- Needed: 480 a year, twelve for each tracked robot.
- It keeps a stub axle from pulling out of the plate that carries its wheel. A screw from behind draws the axle's shoulder against the front of the plate.
- Carrier plate: 15 mm thick, steel or aluminium, with a 24 mm bore.
- Axle: its end lies 1 mm inside the plate's rear face and has a central M6 thread. The screw is an M6 × 16 countersunk one.
- Room behind the plate: 5 mm deep and 32 mm across. Beyond it is the hull, and on sprung wheels the plate swings past it, so nothing may stand proud.
- Load: up to 1.5 kN along the axle when the robot turns on the spot, besides the screw's own clamping force.
- Wet, salty and muddy.

With 5 mm of depth for washer and screw head together, the head has to sink into the disc. I make it 4 mm thick: the M6 countersink, 13.4 mm wide, then ends about 3.4 mm down and leaves a short plain hole. In 3 mm plate it would break through to a sharp edge. The last millimetre stays free as clearance to the hull.

The disc is 30 mm across. Over the 24 mm bore that leaves a bearing ring 3 mm wide, 254 mm² in area. A clamping force of about 6 kN presses on it with 24 MPa, which the aluminium carriers stand too.

Because the axle ends 1 mm short, the washer always clamps the plate and never bottoms on the axle.

S355 is laser-cut and countersunk, then zinc plated against the salt.

The part in CadQuery (millimetres):

```python
"""Axle washer. z runs along the axle towards the wheel: the carrier plate's rear face is at z = 200, and the countersink opens at z = 196, towards the hull."""

import cadquery as cq

AXLE_FACE = 215
AXLE_WASHER = (30, 4)
CRANK_PLATE = 15
CLEARANCE = {3: 3.4, 4: 4.5, 5: 5.5, 6: 6.6, 8: 9, 10: 11}

AXLE_BACK = AXLE_FACE - CRANK_PLATE
AXLE_SCREW = 6

result = (
    cq.Workplane("XY", origin=(0, 0, AXLE_BACK - AXLE_WASHER[1]))
    .circle(AXLE_WASHER[0] / 2)
    .extrude(AXLE_WASHER[1])
    .faces("<Z")
    .workplane()
    .cskHole(CLEARANCE[AXLE_SCREW], 2 * 1.12 * AXLE_SCREW, 90)
)
```
